A sweeping robot's plastic lid, 3 mm thick, hangs on two hinges and is held open by a gas spring on the left; this part backs the hinges and takes the spring's push. Measured on the roof's outer plane from the middle of the hinge line, M4 hinge screws come through at ±120 and ±140 across, 19 mm ahead. The spring's pin, 8 mm with an M6 thread, sits 68 mm ahead and 50 below the roof, with its shoulder on a face 233 mm to the left; the spring's middle lies 13 mm further out. It pushes with 150 N, and when someone forces the open lid it pulls with up to 435 N, at 39° to the roof. A battery fills the space within 228 mm of the centre, from 57 mm below the roof. Yearly number: 300.

Both hinges and the spring pull on thin ABS, so one steel strip joins them and keeps the load out of the lid. It lies flat under the roof, bonded to it, and the hinge screws go into M4 threads in its 4 mm thickness.

At the left it bends down beside the battery and ends in an upright arm with a 6.2 mm hole for the pin's thread. At the right hinge 37 mm of width is enough; toward the left one it widens to 76 mm.

Two places are critical. The first is the fold where it leaves the roof, 152 mm from the centre. With the lid forced, 435 × sin 39° = 274 N act square to the roof at 94 mm: 26 N m on 76 × 4² / 6 = 203 mm³, or about 127 MPa. As the pin sits below and ahead of the strip, twist adds some 55 MPa of shear, which makes about 160 MPa in all. S355 leaves a factor of two there, mild steel only 1.5. The second, and the worse, is where the strip has narrowed to 37 mm, 65 mm left of the centre. The 274 N act 116 mm outside the left hinge and so load the right one, 260 mm away, with 122 N. At 195 mm from it that makes 24 N m on 37 × 4² / 6 = 99 mm³, or about 240 MPa if the thin lid carries none of it. S355 leaves a factor of 1.5 there; mild steel would yield. It is laser cut, folded, tapped and zinc plated.

CAD program (build123d, mm):

```python
"""Lid beam. Backs the hinges under the roof, on whose plane it is drawn, and reaches down to the gas spring."""

from math import cos, radians, sin
from build123d import *

WIDTH = 600
HALF = WIDTH / 2
SIDES = (-1, 1)  # left, right
WALL = 3  # formed covers
REAR_SEAM = 112
HINGE_Z, ROOF_RISE = 453, 7  # the roof at the rear seam, and its rise there
ROOF = Plane((0, REAR_SEAM, HINGE_Z), (1, 0, 0), (0, -sin(radians(ROOF_RISE)), cos(radians(ROOF_RISE))))
HINGE_X = 130
HINGE_W = 40
HINGE_HOLES = (20, 38)
PIN_L = 16
PIN_HOLE = 6.2
PLATE = 3
FRAME_X = 259
BRIDGE_HALF = 152
STAY_X = -(FRAME_X - PIN_L + 3)
STAY_HEAD = (186, 412)
STAY_EYE = 6
LID_BEAM_T = 4
LEVER_X = STAY_X + PIN_L - STAY_EYE / 2  # outer face of the lid beam's arm


def across(x):
    """Sketch plane square to x: (y, z)."""
    return Plane.YZ.offset(x)


def facing(y):
    """Sketch plane square to y: (x, z), normal to the rear."""
    return Plane.XZ.offset(-y)


def on_holes(plane, spots, d, deep=4 * WALL):
    """Drills through a wall at spots of a plane."""
    with Locations(*[plane * Pos(*spot) for spot in spots]):
        Cylinder(d / 2, deep, mode=Mode.SUBTRACT)


def hinge_spots(leaf):
    """Screws of both hinges on the roof plane: leaf 1 on the lid, -1 on the rear cover."""
    return [(s * HINGE_X + t * HINGE_HOLES[0] / 2, leaf * HINGE_HOLES[1] / 2) for s in SIDES for t in SIDES]


def folded(points, t):
    """Section of a sheet that lies to the left of points, with inner radii of one thickness."""
    front = [Vector(*p) for p in points]
    ways = [(b - a).normalized() for a, b in zip(front, front[1:])]
    left = [Vector(-way.Y, way.X) for way in ways]
    back = [p + (a + b) * t / (1 + a.dot(b)) for p, a, b in zip(front, left[:1] + left, left + left[-1:])]
    with BuildSketch() as section:
        Polygon(*front, *reversed(back), align=None)
        for i in range(1, len(front) - 1):
            outer, inner = (front[i], back[i]) if ways[i - 1].cross(ways[i]).Z > 0 else (back[i], front[i])
            fillet(section.vertices().sort_by_distance(outer)[0], 2 * t)
            fillet(section.vertices().sort_by_distance(inner)[0], t)
    return section.sketch


_, v, h = ROOF.to_local_coords(Vector(0, *STAY_HEAD))
with BuildPart() as beam:
    with BuildSketch(facing(PLATE)):
        add(folded([(BRIDGE_HALF, -WALL), (-BRIDGE_HALF, -WALL), (LEVER_X, h + 16), (LEVER_X, h - 11)], LID_BEAM_T))
    extrude(amount=PLATE - v - 11)
    with BuildSketch():
        Polygon((-HINGE_X, v + 11), (-HINGE_X / 2, HINGE_W), (HALF, HINGE_W), (HALF, v + 11), align=None)
    extrude(amount=-20, mode=Mode.SUBTRACT)
    on_holes(Plane.XY.offset(-WALL), hinge_spots(1), 4)
    on_holes(across(LEVER_X), [(v, h)], PIN_HOLE)

result = beam.part
```
